At the lower end of a drone motor's shaft, one M4 screw holds the whole rotor down against the propeller's lift. This part goes between the screw's head and the lower bearing.

- Datum: lower face of the bearing's inner ring, on the shaft's axis.
- The inner ring has an 8 mm bore and is 10.6 mm across. The outer ring stands still and must not be touched.
- The shaft ends 1.5 mm inside the ring and must stay clear, so that the screw clamps the ring.
- The screw's head is 7.6 mm across, smaller than the ring's bore.
- Everything turns at up to 6,000 rpm, so the part has to centre itself.
- A fixed plate 2 mm below the datum has a 12 mm hole round the axis.
- Lift: 80 N, besides the screw's own clamping.
- Wet, with crop chemicals. 1,200 a year.

The screw's head would slip through the ring's 8 mm bore, so the washer has to bridge it. I make it 2 mm thick and 10.4 mm across: it covers nearly all of the inner ring's face and stays off the outer one. The bearing face is then π/4 × (10.4² − 8²) = 35 mm², and the lift puts only 2.3 MPa on it.

A plain washer could sit off centre by the screw's play and shake the rotor. This one has a pilot, 7.94 mm across and 0.8 mm high, that stands in the ring's bore with 0.03 mm of play each side. It stops 0.7 mm short of the shaft, so the clamping stays on the ring.

It is turned from 303 stainless, which cuts freely and stands the wet. Pilot, bearing face and the 4.2 mm hole come from one chucking, so they are square and true to each other.

The part in build123d (millimetres):

```python
"""Shaft washer. The end cap that hands the propeller's lift to the lower 688 bearing. Its pilot stands in the inner ring, whose face is Z = 0."""

from build123d import *

BEARING_BORE = 8
END_CAP_D, END_CAP_BORE, END_CAP_T, END_CAP_PILOT = 10.4, 4.2, 2, 0.8


def turned(profile, mode=Mode.ADD):
    """Revolves (radius, z) points about Z."""
    with BuildSketch(Plane.XZ) as section:
        Polygon(*profile, align=None)
    revolve(section.sketch, Axis.Z, mode=mode)


END_CAP_PROFILE = [(BEARING_BORE / 2 - 0.33, END_CAP_PILOT), (BEARING_BORE / 2 - 0.03, END_CAP_PILOT - 0.3), (BEARING_BORE / 2 - 0.03, 0), (END_CAP_D / 2, 0), (END_CAP_D / 2, -END_CAP_T)]

with BuildPart() as part:
    turned([(END_CAP_BORE / 2, END_CAP_PILOT), *END_CAP_PROFILE, (END_CAP_BORE / 2, -END_CAP_T)])

result = part.part
```
